- Backs the upright seam where two sheet-steel skirts of a robot meet, and ties both to the frame. There are four seams, two of them mirrored.
- Datum: the corner between the skirts' inner face and a frame rib square to it, at mid-height of the skirt screws.
- Skirts: the seam is 22 mm from the rib. Each skirt has 3.4 mm holes 10 mm from the seam, 43 mm above and below the datum.
- Rib: two M5 threads, 23.5 mm in from the skirts, at 44 and 58 mm above the datum. The rib ends 35 mm above it, so lower down there is nothing to hold on to.
- Returns on the skirts leave room from 90 mm below to 76 mm above.
- Each skirt must come off alone, from outside. Knocks from boots.
- 1,600 a year.

Both skirts are screwed from outside, where no one can hold a nut, so the threads must be in the post. In 3.04 mm S235 an M3 thread has six turns, enough for a cover.

An angle does the rest. Its 44 mm web lies behind the seam and has four M3 threads, two for each skirt, so either one comes off alone. Its 34 mm flange lies on the rib. The rib reaches only the upper part, and the lower screws hang 87 mm below the nearer of its fixings; the bent corner makes the post stiff enough for that.

Two of the seams are mirror images. I make the post symmetric about its mid-height, with 5.5 mm holes for the rib at both ends, and turn it over for the other hand. So one piece serves all four corners. At 150 mm it fits between the skirts' returns. It is laser-cut, bent, tapped and zinc plated.

The model, in build123d:

```python
"""Skirt post. Symmetric about its middle height, so one piece serves all four corners"""

from build123d import *

T1 = 1.52
T3 = 3.04
CLEAR = {3: 3.4, 4: 4.5, 5: 5.5, 6: 6.6, 8: 9, 10: 11}  # ISO 273 medium
BOTH = (-1, 1)  # left and right, or front and rear
WIDTH = 650
SEAM_X = 340
SKIRT_SCREW_OFF, SKIRT_SCREW_ZS = 10, (87, 173)
RIB_X = 362
POST_WEB, POST_FLANGE, POST_H, POST_SCREW_Y, POST_SCREW_ZS = 44, 34, 150, 300, (174, 188)
POST_Z = sum(SKIRT_SCREW_ZS) / 2
UP = (0, 0, 1)
FORE = (-1, 0, 0)
AFT = (1, 0, 0)
LEFT = (0, -1, 0)
RIGHT = (0, 1, 0)
UNDER = (Align.CENTER, Align.CENTER, Align.MAX)


def at(point, way=UP, x_way=None):
    """A place whose z points along way."""
    x_way = x_way or (RIGHT if abs(way[0]) > 0.9 else AFT)
    return Plane(origin=point, x_dir=x_way, z_dir=way).location


def holes(places, d, depth, top=0, sink=0, tip=False):
    """Holes from (x, y) on the level top, or from places whose z points out of the piece."""
    with Locations(*[p if isinstance(p, Location) else Pos(*p, top) for p in places]):
        Cylinder(d / 2, depth, align=UNDER, mode=Mode.SUBTRACT)
        if sink:
            Cone(d / 2, sink / 2, (sink - d) / 2, align=UNDER, mode=Mode.SUBTRACT)
        if tip:
            with Locations((0, 0, -depth)):
                Cone(0, d / 2, 0.3 * d, align=UNDER, mode=Mode.SUBTRACT)


def near(sketch, *points):
    return [sketch.vertices().sort_by_distance((*p, 0))[0] for p in points]


def folded(points, t, r=None):
    """Section of a bent sheet: one face runs through the points, the metal lies to their left."""
    r = r or t
    line = [Vector(*p) for p in points]
    normals = [(b - a).normalized().rotate(Axis.Z, 90) for a, b in zip(line, line[1:])]
    mitres = [normals[0], *[(a + b) / (1 + a.dot(b)) for a, b in zip(normals, normals[1:])], normals[-1]]
    other = [p + m * t for p, m in zip(line, mitres)]
    with BuildSketch() as section:
        Polygon(*line, *other[::-1], align=None)
        for a, b, p, q in zip(normals, normals[1:], line[1:], other[1:]):
            outer, inner = (p, q) if a.cross(b).Z > 0 else (q, p)
            fillet(near(section, (outer.X, outer.Y)), r + t)
            fillet(near(section, (inner.X, inner.Y)), r)
    return section.sketch


with BuildPart() as post:
    extrude(folded([(0, POST_FLANGE), (0, 0), (POST_WEB, 0)], T3), amount=POST_H / 2, both=True)
    holes([at((RIB_X - SEAM_X + k * SKIRT_SCREW_OFF, 0, z - POST_Z), LEFT) for k in BOTH for z in SKIRT_SCREW_ZS], 3, T3)
    holes([at((0, WIDTH / 2 - T1 - POST_SCREW_Y, k * (z - POST_Z)), FORE) for k in BOTH for z in POST_SCREW_ZS], CLEAR[5], T3)

result = post.part
```
